Covers the back of a robot finger's middle link; a second cover closes the palm side. 100 a year.

Datum: the link's rear joint axis; x to the tip, z out of the back (mm). The front joint is at x 30.
- Beneath: a motor tube 9.6 wide, its top at z 11.1.
- To hold on to: a rail on each side, outer face at y 6.3, from z 1.5 to 6.3, ending at x 21.
- A cooling patch, 11.2 wide, from x 16 to 26.2 and up to z 12.7, must reach the air.
- Both joints bend 90° toward the palm and 25° back; the neighbouring covers must not jam. The cover behind runs under this one with a lip on each side, out to y 8.4 and, when bent back, as far as x 6.4.
- Fingers stand 20 apart at the knuckles and fan out; held straight, they are at least 22.6 apart beside this link.
- The palm-side cover is screwed on afterwards and should keep this one from coming loose.
- A stretched rubber-coated sleeve, 1.3 thick, presses on it. Indoor use.

Fingers 22.6 mm apart, less 1.3 mm of sleeve on each side and 0.4 mm of air, leave 19.6 mm for the cover's width, so the wall is 1.2 mm, thinning to 0.9 mm at the ends. Inside, a clip on each side grips its rail from below and above with 0.6 mm barbs, and a rib just beyond the rail's end stops the cover from sliding back. No screw is needed on this half. The lower barbs stand 0.2 mm below the rail, at z 1.3, which makes the gap between the barbs 5 mm. A powder print is only true to about 0.2 mm, and with a gap of 4.8 mm, just the rail's height, a clip that comes out small wouldn't snap in.

The edge toward the palm is slanted by 30°. The other half leans over it and keeps the clips from spreading once it is screwed on.

At the joints the ends stand 0.3 mm clear of the axes and lean away toward the back, 10° at the rear and 15° at the front, to make room when the finger bends back. A window, 0.2 mm clear of the cooling patch, is open toward the front joint.

Undercut clips inside a curved shell would need a mould with slides. For 100 a year I print it in PA12 powder, which is tough enough to snap on.

CAD program (CadQuery, mm):

```python
"""Middle back cover."""

import math
import cadquery as cq

MIDDLE = 30
WALL = 0.8
CENTRES, MOTOR = 6.3, 8
TUBE = MOTOR / 2 + WALL
ROOF, SEAT = CENTRES + TUBE, CENTRES - TUBE
EAR_OUT = 6.3
RAIL_END = 9
COVER_WALL, EDGE_WALL, JOINT_GAP = 1.2, 0.9, 0.3
COVER_SEAM = ((7.5, -2.7), (16, 2.2))  # y, z: the palm-side half leans over the back half and locks its clips
LEAN_BACK, LEAN_ON = 15, 10  # the covers' edges at the back of a joint
MIDDLE_SKIN = ((-1, 9.6, -8.5, 12.9, 2.4), (10, 9.8, -8.7, 12.7, 2.4), (20, 9.7, -8.7, 12.5, 2.4), (31, 9.3, -8.5, 12.2, 2.4))
PATCH = 14
PATCH_END = 3.8
PATCH_W = 5.6
PATCH_ROUND = 2
PATCH_GAP = 0.2
PATCH_FOOT, PATCH_STEP = 8.5, 10.1  # under the cover the corners stay square
CLIP_X, CLIP_BARB, CLIP_PLAY = (-13, -10.6), 0.6, 0.2  # the play lies under the rail, for a print that comes out small


def oval(x, half_width, bottom, top, fullness, grow=0.0):
    """A finger's section; fullness 2 is an ellipse, more is squarer."""
    swell = lambda v: math.copysign(abs(v) ** (2 / fullness), v) if abs(v) > 1e-9 else 0
    turns = [math.radians(quarter + a) for quarter in (-90, 0, 90, 180) for a in (0, 18, 45, 72)]
    points = [((half_width + grow) * swell(math.cos(t)), (top + bottom) / 2 + ((top - bottom) / 2 + grow) * swell(math.sin(t))) for t in turns]
    return (
        cq.Workplane("YZ", origin=(x, 0, 0))
        .spline(points, periodic=True, parameters=list(range(len(points) + 1)), makeWire=True)
        .val()
    )


def skin_loft(grows):
    wires = [oval(*row, grow) for row, grow in zip(MIDDLE_SKIN, grows)]
    return cq.Workplane(obj=cq.Solid.makeLoft(wires))


def joint_edge(x, way):
    """A cover's edge at a joint, from the palm side to the back: way is 1 where the cover starts, -1 where it ends."""
    reach, x = 16, x + way * JOINT_GAP
    return [(x + way * reach, -reach), (x, 0), (x + way * reach * math.tan(math.radians(LEAN_ON if way > 0 else LEAN_BACK)), reach)]


# a clip that holds each rail from below and above, and a rib just beyond the rail's end; both pass the cooling patch
barb, flank, under = EAR_OUT - CLIP_BARB, EAR_OUT + 0.1, SEAT - CLIP_PLAY
clip = (
    cq.Workplane("YZ", origin=(MIDDLE + CLIP_X[0], 0, 0))
    .polyline([
        (ROOF, -0.2), (flank + 0.3, -0.2), (barb, under - 0.3), (barb, under), (flank, under),
        (flank, CENTRES), (barb, CENTRES), (barb, CENTRES + 1.2), (ROOF, CENTRES + 1.2),
    ])
    .close()
    .extrude(CLIP_X[1] - CLIP_X[0])
)
rib = (
    cq.Workplane("XY", origin=(MIDDLE - RAIL_END + 0.1, barb, 3))
    .box(1, ROOF - barb, CENTRES + 1.2 - 3, centered=False)
)

room = skin_loft([-EDGE_WALL, -COVER_WALL, -COVER_WALL, -EDGE_WALL])
for holder in (clip, rib):
    room = room.cut(holder).cut(holder.mirror("XZ"))

cover = skin_loft([0, 0, 0, 0]).cut(room)

# the leaning edges at both joints
for x, way, beyond in ((0, 1, -10), (MIDDLE, -1, MIDDLE + 10)):
    cover = cover.cut(
        cq.Workplane("XZ")
        .polyline([(beyond, -16), *joint_edge(x, way), (beyond, 16)])
        .close()
        .extrude(16, both=True)
    )

# the cooling patch's window, and the step for its foot
patch_start, patch_width = MIDDLE - PATCH - PATCH_GAP, 2 * (PATCH_W + PATCH_GAP)
window = (
    cq.Workplane("XY", origin=(patch_start, 0, CENTRES + 2))
    .box(MIDDLE + 10 - patch_start, patch_width, 16 - (CENTRES + 2), centered=(False, True, False))
    .edges("|Z")
    .fillet(PATCH_ROUND + PATCH_GAP)
)
foot = (
    cq.Workplane("XY", origin=(patch_start, 0, PATCH_FOOT))
    .box(PATCH - PATCH_END + 2 * PATCH_GAP, patch_width, PATCH_STEP + PATCH_GAP - PATCH_FOOT, centered=(False, True, False))
)
cover = cover.cut(window).cut(foot)

# the back half, above the seam
back = (
    cq.Workplane("YZ", origin=(-MIDDLE, 0, 0))
    .polyline([*[(-y, z) for y, z in reversed(COVER_SEAM)], *COVER_SEAM, (16, 16), (-16, 16)])
    .close()
    .extrude(3 * MIDDLE)
)

result = cover.intersect(back)
```
